A contact jaw in an outdoor fuse has a thin conducting leaf inside and this spring outside, which helps to press the leaf on a brass nose.

Measure forward from the terminal's face, sideways from the nose's centreline and upward from the fixing bolt.

- The leaf is 0.76 mm thick and its outer face runs 5.8 mm aside. From 73 mm forward it closes to a waist near 78 mm, then flares out at 35°.
- From 48 mm forward the leaf is 19 mm high, with its lower edge level with the bolt.
- Leaf and spring share an M6 bolt, 17 mm aside, and a 3 mm rivet in the flare.
- They press the nose, 69 mm forward, with about 28 N together.
- A band 13 mm wide surrounds the jaws from 48 mm forward. Its tab, 1.5 mm thick, folds under them.
- Wear must change the force little.
- Outdoors, -40 to +45 °C; 20,000 a year.

This piece needs force and no conductivity, so it is hard-rolled 301 stainless, which also does without plating outdoors.

It follows the leaf's outer face from the bolted flange to the flare, so the two bend as one jaw. The flange and root are 30 mm high and 0.76 mm thick, with a modulus of 2.9 mm³. If the spring took all 28 N alone, the root would see 28 × 69 / 2.9, about 670 MPa. Hard 301 stands that, but annealed strip would stay bent.

It is stamped leaning 8° further inward than it sits. At the nose that is 69 × tan 8°, or 9.7 mm of travel, so a millimetre of wear costs only about a tenth of the force.

Bends have an inside radius of at least 4.6 mm, six thicknesses, so that hard strip doesn't crack. At the band the blade drops to the leaf's 19 mm height. A slit below it takes the band's folded tab.

The model, in CadQuery:

```python
"""Far backing spring, drawn as it sits on the nose.

Stamp it with the root bent through 82°, not the 90° drawn here: that is the 8° lean which gives the force.
x runs forward from 48.04 mm behind the terminal's face, y to the left from the nose's centreline, z up from the bolt.
"""

from math import cos, radians, sin, tan
import cadquery as cq

PLATE, PLATE_R = 3.04, 3.5
SHEET, SHEET_R = 1.52, 1.6
LEAF, LEAF_R = 0.76, 4.6
M6_HOLE = 6.6
SADDLE_X = 45
STRAP_X = SADDLE_X + PLATE
HOOD_W = 50
HORN_X = 164
BOLT_Y = 17
JAW_ROOT_H, JAW_NECK_Z, JAW_NECK_H, JAW_TAPER = 30, 0, 19, 4.5
JAW_Y, WAIST_X, WAIST_Y, WAIST_ANGLE = 5, 121, 3, 20
FLARE_L, FLARE_ANGLE, JAW_RISE, JAW_TIP_R, TIP_RIVET_BACK = 25, 35, 3.5, 8.5, 8
BAND_X = 96
RIVET_HOLE = 3.1


def polar(length, angle):
    return cq.Vector(length * cos(radians(angle)), length * sin(radians(angle)))


HOOD_X = STRAP_X + 2 * LEAF
WAIST = cq.Vector(WAIST_X + (JAW_Y - WAIST_Y) / tan(radians(WAIST_ANGLE)), WAIST_Y)
FLARE_ROOT = WAIST + polar(LEAF_R, FLARE_ANGLE)

# corner, heading before and after, radius (negative for a right turn)
bends = [
    (cq.Vector(STRAP_X, JAW_Y), -90, 0, LEAF_R + 2 * LEAF),
    (cq.Vector(WAIST_X, JAW_Y), 0, -WAIST_ANGLE, -LEAF_R),
    (WAIST, -WAIST_ANGLE, FLARE_ANGLE, LEAF_R + 2 * LEAF),
]


def run(left):
    """Points of the bent run, moved to its left: the start, three per bend, the end."""
    points = [cq.Vector(STRAP_X + left, HOOD_W / 2)]
    for corner, before, after, radius in bends:
        middle = (before + after) / 2
        centre = corner + polar(radius / cos(radians(after - before) / 2), middle + 90)
        points += [centre + polar(radius - left, heading - 90) for heading in (before, middle, after)]
    return points + [FLARE_ROOT + polar(left, FLARE_ANGLE + 90)]


near, far = run(LEAF), run(2 * LEAF)[::-1]
section = cq.Workplane("XY").moveTo(near[0].x, near[0].y)
for a, b, c in zip(near[1::3], near[2::3], near[3::3]):
    section = section.lineTo(a.x, a.y).threePointArc((b.x, b.y), (c.x, c.y))
section = section.lineTo(near[-1].x, near[-1].y).lineTo(far[0].x, far[0].y)
for a, b, c in zip(far[1::3], far[2::3], far[3::3]):
    section = section.lineTo(a.x, a.y).threePointArc((b.x, b.y), (c.x, c.y))
ply = section.lineTo(far[-1].x, far[-1].y).close().extrude(JAW_ROOT_H, both=True)

root, low, high = JAW_ROOT_H / 2, JAW_NECK_Z, JAW_NECK_Z + JAW_NECK_H
start, slit = HOOD_X + PLATE + PLATE_R, low - SHEET - SHEET_R - 0.4
outline = (
    cq.Workplane("XZ")
    .polyline([(0, -root), (start, -root), (BAND_X - 2, JAW_TAPER - root), (BAND_X + 6, slit), (BAND_X, slit), (BAND_X, low),
               (HORN_X, low), (HORN_X, high), (BAND_X, high), (start, root), (0, root)])
    .close()
    .extrude(HOOD_W, both=True)
    .edges("|Y")
    .filter(lambda e: start - 0.1 < e.Center().x < BAND_X + 6.1)
    .fillet(0.8)
)

inward = polar(1, FLARE_ANGLE - 90)
flare = (
    cq.Workplane(cq.Plane(FLARE_ROOT, polar(1, FLARE_ANGLE), inward))
    .workplane(offset=-LEAF)
    .polyline([(0, low), (FLARE_L, low + JAW_RISE), (FLARE_L, high + JAW_RISE), (0, high)])
    .close()
    .extrude(-LEAF)
    .faces(">X")
    .edges("not |Z")
    .fillet(JAW_TIP_R)
)

bolt_hole = cq.Workplane("YZ", origin=(STRAP_X, BOLT_Y, 0)).circle(M6_HOLE / 2).extrude(PLATE)
tip_rivet = FLARE_ROOT + polar(FLARE_L - TIP_RIVET_BACK, FLARE_ANGLE) + cq.Vector(0, 0, JAW_NECK_Z + JAW_NECK_H / 2 + JAW_RISE)
rivet_hole = (
    cq.Workplane(cq.Plane(tip_rivet, polar(1, FLARE_ANGLE), inward))
    .circle(RIVET_HOLE / 2)
    .extrude(-PLATE)
)

result = ply.intersect(outline).union(flare).cut(bolt_hole).cut(rivet_hole)
```
